- Only 400 a year are needed.
- Closes the filler of a 30 L pesticide tank on a spraying drone. It is opened at every landing, with wet gloves and no tool.
- Datum: the neck's rim and centreline. The mouth is 102 mm wide.
- The neck has an outside thread M116 x 5, full from 3.4 to 14.5 mm below the rim. Above it is a plain pilot, 109.5 mm across.
- The neck's foot is a flange 119 mm across, whose top lies 20 mm below the rim.
- A foam ring seals on the rim: 117 mm outside, 100 mm inside, 3 mm thick free and 2 mm when shut. It must stay in the cap.
- The pumps draw up to 8 L/min, and air has to replace it. No liquid may come out, even when the drone lies on its side at 0.05 bar.

Pesticides and daily handling suit polypropylene, injection moulded with 2.5 mm walls, but for the skirt. A mould that unscrews itself isn't worth its price for 400 caps, so the thread is cut on a lathe: 10 mm long, two turns, which is quick to open. To leave stock for it, the skirt is moulded 5.6 mm thick. The mould must be gated right above the skirt: fed through the thinner lid, it would shrink into voids that the lathe then opens.

Below the thread the skirt has a plain mouth, 5 mm deep and 0.25 mm clear of the neck's thread. It centres the cap before the thread bites, but doesn't keep it level: with 0.5 mm of play across the mouth the cap can tilt by 3 degrees, and 2.5 degrees, one pitch across 116 mm, are enough to cross the thread. The user's instructions must therefore say: turn the cap backward until it drops, then shut it. The skirt ends 19 mm below the rim, 1 mm above the neck's flange.

The thread runs out into a groove of 116.6 mm, and the 117 mm foam ring is held there by its own squeeze. At 0.05 bar the lid is lifted by 0.005 N/mm² x 8,170 mm² = 41 N, little for such a thread.

The rim has twelve lobes, about 148 mm across, and four raised lugs for grip. The middle is domed by 4 mm to shed water, with a 6 mm hole for a snap-in one-way valve. The lid is plain round the dome's foot, so that the water runs off over the rim: a closed ring there, only 1.5 mm high, would hold back about 2 mL of water and spray.

The model, in build123d:

```python
"""Filler cap."""

import math
from build123d import *

WALL = 2.5  # mouldings
NECK_D = 116
NECK_H = 22
CAP_D, CAP_LOBES, CAP_RIM_Z, CAP_SKIRT_Z, CAP_THREAD, CAP_BORE, CAP_GROOVE, CAP_SKIRT_D, VENT_D = 146, 12, -9, -19, (-4, -14), 111.3, NECK_D + 0.6, 122.4, 6
DOME_R, DOME_H = 44, 4  # the cap's middle is domed
GASKET_T = 2


def rad(degrees):
    return math.radians(degrees)


def outline(corners):
    """A face through corners (x, y) or (x, y, radius)."""
    points, ends = [Vector(c[0], c[1]) for c in corners], []
    for k, (p, c) in enumerate(zip(points, corners)):
        r = c[2] if len(c) > 2 else 0
        a, b = (points[k - 1] - p).normalized(), (points[(k + 1) % len(points)] - p).normalized()
        half = rad(a.get_angle(b)) / 2
        ends.append((p + a * (r / math.tan(half)), p + (a + b).normalized() * (r / math.sin(half) - r), p + b * (r / math.tan(half))) if r else (p, None, p))
    edges = []
    for (start, middle, end), following in zip(ends, ends[1:] + ends[:1]):
        if middle is not None:
            edges.append(Edge.make_three_point_arc(start, middle, end))
        if (following[0] - end).length > 1e-6:
            edges.append(Edge.make_line(end, following[0]))
    face = Face(Wire(edges))
    return face if face.normal_at().Z > 0 else -face


def oblong(x0, x1, y0, y1, r):
    return [(x0, y0, r), (x1, y0, r), (x1, y1, r), (x0, y1, r)]


def inset(corners, by):
    """The anticlockwise outline moved inward, with concentric corners."""
    points, moved = [Vector(c[0], c[1]) for c in corners], []
    for k, (p, c) in enumerate(zip(points, corners)):
        a, b = (p - points[k - 1]).normalized(), (points[(k + 1) % len(points)] - p).normalized()
        q = p + Vector(-a.Y - b.Y, a.X + b.X) * (by / (1 + a.dot(b)))
        moved.append((q.X, q.Y, max(c[2] - math.copysign(1, a.cross(b).Z) * by, 0.6) if len(c) > 2 and c[2] else 0))
    return moved


def stack(*levels):
    """A straight-sided solid through (z, corners) levels."""
    return Solid.make_loft([Pos(0, 0, z) * outline(corners).outer_wire() for z, corners in levels], ruled=True)


def drafted(corners, z0, z1, draft=1.5):
    """A solid with these corners at z0, narrowing toward z1."""
    return stack((z0, corners), (z1, inset(corners, abs(z1 - z0) * math.tan(rad(draft)))))


def turned(section):
    """A solid of revolution about z from (radius, z) corners."""
    return Solid.revolve(Plane.XZ * outline(section), 360, Axis.Z)


def bore(frame, d, depth):
    """A hole that starts at the frame's origin and runs along its -z."""
    return frame * Solid.make_cylinder(d / 2, depth, Plane.XY.offset(-depth))


def cap_rim(by=0):
    lobes = []
    for k in range(2 * CAP_LOBES):
        r = CAP_D / 2 + 3 if k % 2 else CAP_D / 2 - 4
        lobes.append((r * math.cos(k * math.pi / CAP_LOBES), r * math.sin(k * math.pi / CAP_LOBES), 14))
    return inset(lobes, by)


def cap_lugs(wall=0):
    return [Rot(0, 0, turn) * drafted(inset(oblong(58.4, 69, -11, 11, 3.5), wall), GASKET_T + 2 - 1.5 * wall, GASKET_T + 7 - wall, 6) for turn in range(15, 360, 90)]


def cap_dome(wall=0):
    foot = GASKET_T + WALL - wall
    return turned([(0, foot - 1), (DOME_R, foot - 1), (DOME_R, foot), (DOME_R / 2, foot + DOME_H, 150), (0, foot + DOME_H)])


def filler_cap_moulding():
    with BuildPart() as cap:
        add(drafted(cap_rim(), CAP_RIM_Z, GASKET_T + WALL, 3))
        add(drafted(cap_rim(WALL), CAP_RIM_Z - 1, GASKET_T, 3), mode=Mode.SUBTRACT)
        add([*cap_lugs(), cap_dome()])
        add([*cap_lugs(WALL), cap_dome(WALL)], mode=Mode.SUBTRACT)
        add(turned([(NECK_D / 2 + 0.3, CAP_SKIRT_Z), (CAP_SKIRT_D / 2 - 0.1, CAP_SKIRT_Z), (CAP_SKIRT_D / 2 + 0.1, GASKET_T + 0.5), (CAP_BORE / 2 - 0.2, GASKET_T + 0.5),
                    (CAP_BORE / 2 - 0.05, CAP_THREAD[1]), (NECK_D / 2 + 0.25, CAP_THREAD[1])]))  # skirt; its plain mouth centres the cap before the thread bites
        Cylinder(VENT_D / 2, 30, mode=Mode.SUBTRACT)  # for the breather
    return cap.part


with BuildPart() as cap:
    add(filler_cap_moulding())
    add(bore(Pos(0, 0, GASKET_T), CAP_GROOVE, GASKET_T - CAP_THREAD[0]), mode=Mode.SUBTRACT)  # the thread runs out into the gasket's groove
    add(bore(Pos(0, 0, CAP_THREAD[0]), NECK_D, NECK_H), mode=Mode.SUBTRACT)  # M116 x 5, two turns

result = cap.part
```
